Join a robot's forearm casting to the gearbox that rolls its wrist, 65 mm further forward. Datum: the centre of the casting's front face, z forward, millimetres.

Casting: 170 across, pilot bore 124 and 6 deep, eight M8 threads on 150. A 50 guard tube comes through it and ends at z 4.5, to be bonded; a 30 shaft runs on inside it. Gearbox at z 65: flange 142, boss 110 reaching back 15, a 44 hub reaching back 45, twelve M5 on 132.

On one side an end stop bolts on by an M16 screw at z 45. Its foot is 57 × 40 with corners of 10, less 0.1 of play all round, from z 4 to 61, and seats 77 from the axis. It takes 14 kN in a rare overrun, 35 above that seat and on a line that passes 15 beside the screw: 11 kN forward and 8 kN to one side or the other. The 15 kg load hangs up to 630 ahead, and roll torque peaks at 100 N m. A 5 mm gauge pin enters from below at z 50. 300 a year.

Both ends must be true to one axis or the shaft runs out of line, so I turn the piece from solid 6061 and then mill and drill it.

The rear has a 5 mm spigot for the 124 mm pilot and a 50.2 mm seat for the guard tube, which ends 0.5 mm short of a lip with a 44 mm hole. From the front a 110 mm bore centres the gearbox boss and runs 55 mm deep, 10 mm past the hub.

That leaves a 30 mm wall, and everything else uses it. Eight M8 screws pass right through, their heads sunk 9 mm under the gearbox flange. Twelve M5 threads sit on a smaller circle inside them. The end stop's foot drops into a pocket 8 mm deep. The M16 screw keeps it from tipping and, tightened to 200 N m, presses it down with about 80 kN, so that friction at 0.15 can hold 12 kN. But the push passes 15 mm beside the screw, and so also turns the foot with 14 × 15 = 210 N m. The pocket's long sides stop that and take the 8 kN sideways: even without friction the harder pressed one bears about 21 kN on half its straight 37 mm, and its root, 16 mm thick, shears at only 21,000 / (18 × 16) = 73 MPa. That leaves the friction for the 11 kN forward. The front wall is 4 mm thick, and the whole 11 kN forward would bend it at 11,200 × 4 / (40 × 4² / 6) = 420 MPa, past the 276 at which 6061-T6 yields, so the screw must have its full torque. A 5 mm hole below takes the gauge pin.

CAD program (build123d, mm):

```python
"""Forearm tube."""

import math
from types import SimpleNamespace as Sizes
from build123d import *

def polar(r, angle, x=0, y=0):
    return x + r * math.cos(math.radians(angle)), y + r * math.sin(math.radians(angle))


def bolt_circle(d, count, start=None):
    return [polar(d / 2, (180 / count if start is None else start) + 360 * k / count) for k in range(count)]


def rectangle(x0, x1, y0, y1, r=0):
    return [(x0, y0, r), (x1, y0, r), (x1, y1, r), (x0, y1, r)]


FIT = 0.04
WIDE_PILOT, WIDE_FIT = 120, 0.16  # wider pilots are milled round, and get more play
CLEARANCE = {3: 3.4, 4: 4.5, 5: 5.5, 6: 6.6, 8: 9, 10: 11, 12: 13.5, 16: 17.5, 20: 22}
GEAR_32 = Sizes(d=142, flange=12, pilot=118, pilot_l=12, boss=110, boss_z=27, out=116, out_z=38, hub=44, bore=26, hub_z=57,
                case_m=5, case_holes=bolt_circle(132, 12), out_m=5, out_holes=bolt_circle(100, 12))
NOSE_X = 300
NOSE_D = 170
NOSE_PILOT = 124
NOSE_HOLES = bolt_circle(150, 8)
ELBOW_POST_X, ELBOW_POST_SEAT, ELBOW_POST_FOOT, ELBOW_POST_LEVELS = 345, 77, rectangle(-41, 16, -20, 20, 10), (10, 60)  # about its screw
SHAFT_GUARD_SEAT = 50.2
TUBE_L = 65
MASTER_D = 5
MASTER_L = 8
A4_MASTER = (50, 12)
X, Y, Z = Vector(1, 0, 0), Vector(0, 1, 0), Vector(0, 0, 1)
CUT = Mode.SUBTRACT


def on(axis, level, points):
    """Points of an outline, set at a level along x, y or z."""
    return [Vector({"x": (level, a, b), "y": (a, level, b), "z": (a, b, level)}[axis]) for a, b in points]


def outline(corners, grow=0):
    """A face through corners (a, b, radius), grown outward or shrunk."""
    if sum(p[0] * q[1] - p[1] * q[0] for p, q in zip(corners, corners[1:] + corners[:1])) < 0:
        corners = corners[::-1]
    points, arcs = [Vector(a, b) for a, b, _ in corners], []
    for k, (point, (*_, r)) in enumerate(zip(points, corners)):
        come, go = (point - points[k - 1]).normalized(), (points[(k + 1) % len(points)] - point).normalized()
        turn = math.atan2(come.cross(go).Z, come.dot(go))
        point = point + (come + go).cross(Z) * (grow / (1 + come.dot(go)))
        r = r and max(r + grow * math.copysign(1, turn), 3)
        run = r * math.tan(abs(turn) / 2)
        arcs.append((point - come * run, point + (go - come).normalized() * r * (1 / math.cos(turn / 2) - 1), point + go * run, r))
    edges = []
    for (start, middle, end, r), following in zip(arcs, arcs[1:] + arcs[:1]):
        edges += [Edge.make_three_point_arc(start, middle, end)] if r else []
        edges.append(Edge.make_line(end, following[0]))
    return Face(Wire(edges))


def prism(corners, axis, start, end, draft=0, edge=0, grow=0):
    """An outline extruded along an axis, narrowing by the draft; edge rounds its far end."""
    way, across = {"x": (X, Y), "y": (-Y, X), "z": (Z, X)}[axis]
    flip = 1 if (end - start) * sum(way) > 0 else -1
    with BuildPart() as body:
        extrude(outline([(flip * a, b, r) for a, b, r in corners], grow), abs(end - start), taper=draft)
        if edge:
            fillet(body.edges().group_by(Axis.Z)[-1], edge)
    return Plane(on(axis, start, [(0, 0)])[0], across * flip, way * flip) * body.part.solid()


def section(profile):
    """A lathe profile (radius, z, chamfer), with its chamfers laid in."""
    points = []
    for k, (r, z, *broken) in enumerate(profile):
        here = Vector(r, z)
        points += [here + (Vector(profile[j % len(profile)][:2]) - here).normalized() * broken[0] for j in (k - 1, k + 1)] if broken else [here]
    return [(round(p.X, 3), round(p.Y, 3)) for p in points]


def turned(profile, mode=Mode.ADD):
    revolve(Plane.XZ * Face(Wire.make_polygon(section(profile))), Axis.Z, mode=mode)


def rounds(points, way, d, length, mode=Mode.ADD):
    add([Solid.make_cylinder(d / 2, length, Plane(p, z_dir=way)) for p in points], mode=mode)


def holes(points, way, d, depth):
    rounds(points, way, d, depth, CUT)


def off(d, play=FIT):
    """Radius of a spigot that slides into a bore d."""
    return (d - play) / 2


def main_pilot(d):
    """The same for a pilot, with more play if it is a wide one."""
    return off(d, WIDE_FIT if d > WIDE_PILOT else FIT)


FOREARM_TUBE = [(GEAR_32.boss / 2, TUBE_L, 0.8), (GEAR_32.boss / 2, 10), (22, 10), (22, 5), (SHAFT_GUARD_SEAT / 2, 5), (SHAFT_GUARD_SEAT / 2, -5, 2), (main_pilot(NOSE_PILOT), -5, 0.8), (main_pilot(NOSE_PILOT), 0), (NOSE_D / 2, 0, 2), (NOSE_D / 2, TUBE_L, 1.5)]
ELBOW_POST_PLANE = Plane((ELBOW_POST_SEAT, 0, ELBOW_POST_X - NOSE_X), Z, X)

with BuildPart() as tube:
    turned(FOREARM_TUBE)
    add(ELBOW_POST_PLANE * prism(ELBOW_POST_FOOT, "z", 0, ELBOW_POST_LEVELS[0]), mode=CUT)  # seat of the stop post
    holes([ELBOW_POST_PLANE.origin], -X, 16, 24)
    holes(on("z", 0, NOSE_HOLES), Z, CLEARANCE[8], TUBE_L)
    holes(on("z", TUBE_L, NOSE_HOLES), -Z, 14, 9)
    holes(on("z", TUBE_L, GEAR_32.case_holes), -Z, 5, 15)
    holes([(0, -NOSE_D / 2, A4_MASTER[0])], Y, MASTER_D, MASTER_L)

result = tube.part
```
